Design the shoe of a crawler track for soil, stone and paving. The datum is midway between a link's pins: x across, y along the track, heights from the pins toward the ground.

- Chain: 101.6 mm pitch, bending 31° at each pin on the wheels. Two links, from x = 19 to 47 on each side, offer flat seats at height 27, with square M10 nuts at x = ±33, y = ±12. The next links' ends pass close by.
- Width: 400 mm.
- A rubber pad lies along the ground side, up to height 72 in the middle and 62 at the ends. It is 69 mm wide, but its foot, up to height 58, is only 43 mm wide within 75 mm of the middle.
- The shoe must grip where the pad sinks in, yet stay off paving. Stones mustn't fall between shoes.
- Worst load: 43 kN on one tip.
- 13,200 a year.

The tip load bends the shoe most at the link's edge: 43 kN × 153 mm = 6.6 kN m. Outward the moment falls to nothing. A rolled section would be equally heavy everywhere, whereas a forging can follow the moment, and 13,200 a year justify the dies. I drop forge it in 42CrMo4 with 5° draft, then drill and harden it.

The plate is 10 mm thick over the links and 6 mm beyond x = 105. Two grousers flank the pad up to height 58, 14 mm short of its tread, and drop to 50 at the ends. They thicken inward over the links, where the pad is narrow, but keep 15.5 mm from the bolts' axes for a socket.

At the weakest section I estimate 980 MPa against a yield of about 1,000, so a test must confirm it.

One edge is a lip that tucks under the next shoe and keeps stones out. It is notched for the links; the other edge is bevelled.

The model, in CadQuery:

```python
"""Shoe."""

import math
import cadquery as cq

LINK_BASE = 27
LINK_MID = 33
SHOE_BOLTS = [(x, y) for x in (-LINK_MID, LINK_MID) for y in (-12, 12)]
SHOE_W, GROUSER_Y, GROUSER_END = 400, 46, 50
GROUSER_TOP = 58  # away from the shoe's ends
SHOE_FACE, WING_FACE = LINK_BASE + 10, LINK_BASE + 6  # the plate over the links and away from them
SHOE_MIDDLE, SHOE_SEAT, SHOE_SWELL, SHOE_WING = 10, (22, 36), 50, 105  # x where the section changes, under the pad
SEAT_ROOM, SWELL_ROOM, WING_ROOM = 27.5, 24, 33  # y of the grousers' inner roots
SHOE_HEEL, SHOE_TOE, SHOE_LIP = (-GROUSER_Y, 33.5), (68, 17.5), (65, 13)
SHOE_BACK = [SHOE_HEEL, (-40, LINK_BASE), (47, LINK_BASE), SHOE_LIP, SHOE_TOE]  # flat as far as the notches, over the next links' bosses
NOTCH_W, NOTCH_Y = 32, 46.5
FORGE_DRAFT = 5  # degrees
CLEAR = {3: 3.2, 5: 5.5, 6: 6.6, 8: 9, 10: 11, 12: 13.5, 14: 15.5, 24: 25}


def outline(plane, points):
    """A wire through (x, y) or (x, y, radius of that corner), from a sharp first corner."""
    sketch = plane.moveTo(*points[0])
    for before, p, after in zip(points, points[1:], points[2:] + points[:1]):
        if len(p) < 3:
            sketch = sketch.lineTo(*p)
            continue
        at = cq.Vector(*p[:2])
        a, b = (cq.Vector(*before[:2]) - at).normalized(), (cq.Vector(*after[:2]) - at).normalized()
        half = math.acos(a.dot(b)) / 2
        start, end = at + a * (p[2] / math.tan(half)), at + b * (p[2] / math.tan(half))
        middle = at + (a + b).normalized() * (p[2] / math.sin(half) - p[2])
        sketch = sketch.lineTo(start.x, start.y).threePointArc((middle.x, middle.y), (end.x, end.y))
    return sketch.close().val()


def both_ways(half):
    """An outline's right half, and its mirror image about x = 0."""
    return half + [(-p[0], *p[1:]) for p in half[::-1]]


def slope(angle):
    return math.tan(math.radians(angle))


def shoe_section(face, room, top=GROUSER_TOP):
    lean = (top - WING_FACE) * slope(FORGE_DRAFT)
    grouser = [(GROUSER_Y - lean, top, 2), (room + lean, top, 2), (room, face, 3)]
    return [*SHOE_BACK, (GROUSER_Y, SHOE_HEEL[1], 3), *both_ways(grouser)]


def make_shoe_forging():
    """Two grousers, a bevelled heel, and a lip that tucks under the next shoe and is notched for the links. Bent back over a stone, shoes meet grouser to grouser.

    Plate and grousers swell over the links, and leave room for a socket round each bolt. The grousers' ends fall away with the pad's crown.
    """
    low, wing, seat = SHOE_LIP[1] - 1, shoe_section(WING_FACE, WING_ROOM), shoe_section(SHOE_FACE, SEAT_ROOM)
    sections = [(SHOE_W / 2, shoe_section(WING_FACE, WING_ROOM, GROUSER_END)), (SHOE_WING, wing), (SHOE_SWELL, shoe_section(SHOE_FACE, SWELL_ROOM)),
                (SHOE_SEAT[1], seat), (SHOE_SEAT[0], seat), (SHOE_MIDDLE, wing)]
    wires = [outline(cq.Workplane("YZ", origin=(x, 0, 0)), points) for x, points in both_ways(sections)]
    drafted_ends = (
        cq.Workplane("XZ")
        .polyline(both_ways([(SHOE_W / 2, low), (SHOE_W / 2 - 50 * slope(FORGE_DRAFT), low + 50)]))
        .close()
        .extrude(80, both=True)
    )
    notch_sketch = (
        cq.Sketch()
        .push([(x, NOTCH_Y + 1.5 + 20) for x in (-LINK_MID, LINK_MID)])
        .rect(NOTCH_W, 40)
        .reset()
        .vertices()
        .fillet(2)
    )
    notches = (
        cq.Workplane("XY", origin=(0, 0, low))
        .placeSketch(notch_sketch)
        .extrude(WING_FACE + 2 - low, taper=-FORGE_DRAFT)
    )
    return cq.Workplane(obj=cq.Solid.makeLoft(wires, True)).intersect(drafted_ends).cut(notches)


bolt_holes = cq.Workplane("XY").pushPoints(SHOE_BOLTS).circle(CLEAR[10] / 2).extrude(GROUSER_TOP)

result = make_shoe_forging().cut(bolt_holes)
```
